- This plate closes the top or bottom of a battery box in a desktop robot; the same piece serves both.
- Datum: centre of its outer face, x lengthwise, depths inward.
- Long walls stand at y = ±15.3. Their M2 screws enter at x = ±21, 2.5 mm deep from the face, and reach 4 mm in.
- A door at each end has a sprung hook 12 mm wide. Its top lies 5.6 mm deep; its barbs rise to 4.1 mm deep and bear outward at x = ±31.25.
- Floor or deck panels lie on the outer face, with 4.4 mm bosses, 1 mm high, at (±20, ±7) and 3.1 mm holes at 15 mm radius on the diagonals. They are open within 11.4 mm radius of the centre, and solid over the middle of each long edge.
- A twist ring clamps the floor panels, 2 mm thick there. It fits an 18 mm spigot and hooks under four lugs 4.2 mm above the face, 4.6 mm wide, to 11 mm radius.
- Flat leads must pass through the plate, within the panels' central opening.
- 6,000 needed a year.

The edge screws need depth but the plate should stay light, so it is 5 mm deep at its rim and cored to a 2 mm skin. Blocks 4.8 mm wide remain round the four edge holes, leaving about 1.5 mm of wall beside each 1.7 mm pilot. The pilots are 4.8 mm deep for 4 mm of screw.

It is moulded in polycarbonate, 66.6 × 30.6 mm. Cores through windows form the undersides of the collar's lugs. The edge holes cannot be reached that way, so they take two side-moving cores.

Each end has a 3.4 × 13 mm slot for the barbs, with a chamfer on the lower edge that leads them in. Wells 4.8 mm wide take the panel bosses, with the skin thickened by 1 mm beneath them. The leads pass through the collar's 14.5 mm bore, which the panels leave open. The long edges have no notches for them: a notch 2.4 mm deep would reach in only to y = 12.9, 1.5 mm short of the panels' opening, and the panels would shut it.

The part in CadQuery (millimetres):

```python
"""Battery side plate. Top or bottom of the battery box, outer face at z = 0."""

import math
import cadquery as cq

DRAFT, LOW_DRAFT = 1.0, 0.6
M2_PILOT = 1.7
M2_CLEAR = 2.2
LEAD_IN = 0.3  # chamfer of the studs' tips
PANEL_T = 3.0
PANEL_SINK = 1.0
CASE_FIXINGS, FIXING_BOSS, FIXING_H = [(s * 20.0, t * 7.0) for t in (1, -1) for s in (1, -1)], 4.4, 1.0
BOX_INSIDE = 15.3
SIDE_HALF, SIDE_T, SIDE_SKIN, SIDE_PILOT, BOX_SCREW_X = 33.3, 5.0, 2.0, 4.8, 21.0
COLLAR_D, COLLAR_BORE, LUG_R, LUG_WIDTH, LUG_UNDER, COLLAR_TOP = 18.0, 14.5, 11.0, 4.6, 4.2, 5.7
STUD_R = 15.0
STUD_D = 3.0
SIDE_HOLE_X = 23.0
CATCH = (28.0, 31.4)


def level(z):
    return cq.Workplane("XY", origin=(0, 0, z))


def cross(length, width, z0, z1, draft_angle=0.0):
    """Two crossed bars from z0 to z1; with draft they narrow toward z1."""
    bar = level(z0).rect(length, width).extrude(z1 - z0, taper=draft_angle)
    return bar.union(level(z0).rect(width, length).extrude(z1 - z0, taper=draft_angle))


def lug_windows(under):
    height = LUG_UNDER - under
    core_r = (COLLAR_D - 0.5) / 2 + height * math.tan(math.radians(DRAFT))
    core = level(LUG_UNDER).circle(core_r).extrude(-height, taper=DRAFT)
    return cross(2 * (LUG_R + 0.6), LUG_WIDTH + 0.8, under, LUG_UNDER, DRAFT).cut(core)


def bayonet_collar(body, under):
    """Collar with four lugs and four studs on the face z = 0; the windows let the mould form the lugs."""
    lugs = cross(2 * LUG_R, LUG_WIDTH, LUG_UNDER, COLLAR_TOP).intersect(
        level(LUG_UNDER).circle(LUG_R - 0.05).extrude(COLLAR_TOP - LUG_UNDER)
    )
    studs = (
        level(0)
        .polarArray(STUD_R, 45, 360, 4)
        .circle(STUD_D / 2)
        .extrude(PANEL_T - PANEL_SINK)
        .faces(">Z")
        .edges()
        .chamfer(LEAD_IN)
    )
    return (
        body.union(level(0).circle(COLLAR_D / 2).extrude(COLLAR_TOP, taper=LOW_DRAFT))
        .cut(lug_windows(under))
        .union(lugs)
        .cut(level(under).circle(COLLAR_BORE / 2).extrude(COLLAR_TOP - under, taper=DRAFT))
        .union(studs)
    )


bosses = [(s * BOX_SCREW_X, t * (BOX_INSIDE - 2)) for s in (1, -1) for t in (1, -1)]
depth = SIDE_T - SIDE_SKIN
spread = 2 * depth * math.tan(math.radians(DRAFT))  # the bosses widen toward the skin

piece = level(0).rect(2 * SIDE_HALF, 2 * BOX_INSIDE).extrude(-SIDE_T, taper=LOW_DRAFT)
piece = piece.cut(
    level(-SIDE_T)
    .rect(2 * CATCH[0] - 3.2, 2 * BOX_INSIDE - 3.2)
    .extrude(depth, taper=DRAFT)
    .cut(level(-SIDE_SKIN).pushPoints(bosses).rect(4.8 + spread, 7 + spread).extrude(-depth, taper=DRAFT))
)
corner = cq.Sketch().rect(6.6, 5.6).vertices().fillet(0.8)
corner_pocket = level(-SIDE_T).placeSketch(corner).extrude(depth, taper=DRAFT)
for s in (1, -1):
    for t in (1, -1):
        piece = piece.cut(corner_pocket.translate((s * (SIDE_HALF - 4.9), t * 10.9, 0)))
piece = piece.cut(
    level(-SIDE_SKIN).pushPoints([(SIDE_HOLE_X, 0), (-SIDE_HOLE_X, 0)]).circle(M2_CLEAR / 2).extrude(SIDE_SKIN)
)

# At each end a slot for the hatch's barbs, and a chamfer that leads them in
piece = piece.cut(
    level(-SIDE_T)
    .pushPoints([(s * sum(CATCH) / 2, 0) for s in (1, -1)])
    .rect(CATCH[1] - CATCH[0], 13)
    .extrude(SIDE_T, taper=DRAFT)
)
for side in (1, -1):
    piece = piece.cut(
        cq.Workplane("XZ")
        .polyline([
            (side * (SIDE_HALF - 0.9), -SIDE_T),
            (side * (SIDE_HALF + 0.5), -SIDE_T),
            (side * (SIDE_HALF + 0.5), 0.8 - SIDE_T),
        ])
        .close()
        .extrude(6.5, both=True)
    )

# The leads pass through the collar's bore, since the panels cover the long edges
piece = bayonet_collar(piece, -SIDE_SKIN)
piece = piece.union(level(-SIDE_SKIN).pushPoints(CASE_FIXINGS).circle((FIXING_BOSS + 3) / 2).extrude(-FIXING_H))
piece = piece.cut(level(0).pushPoints(CASE_FIXINGS).circle((FIXING_BOSS + 0.4) / 2).extrude(-FIXING_H - 0.1))
for side in (1, -1):
    piece = piece.cut(
        cq.Workplane("XZ")
        .workplane(offset=side * (BOX_INSIDE - SIDE_PILOT))
        .pushPoints([(s * BOX_SCREW_X, -SIDE_T / 2) for s in (1, -1)])
        .circle(M2_PILOT / 2)
        .extrude(side * SIDE_PILOT)
    )

result = piece
```
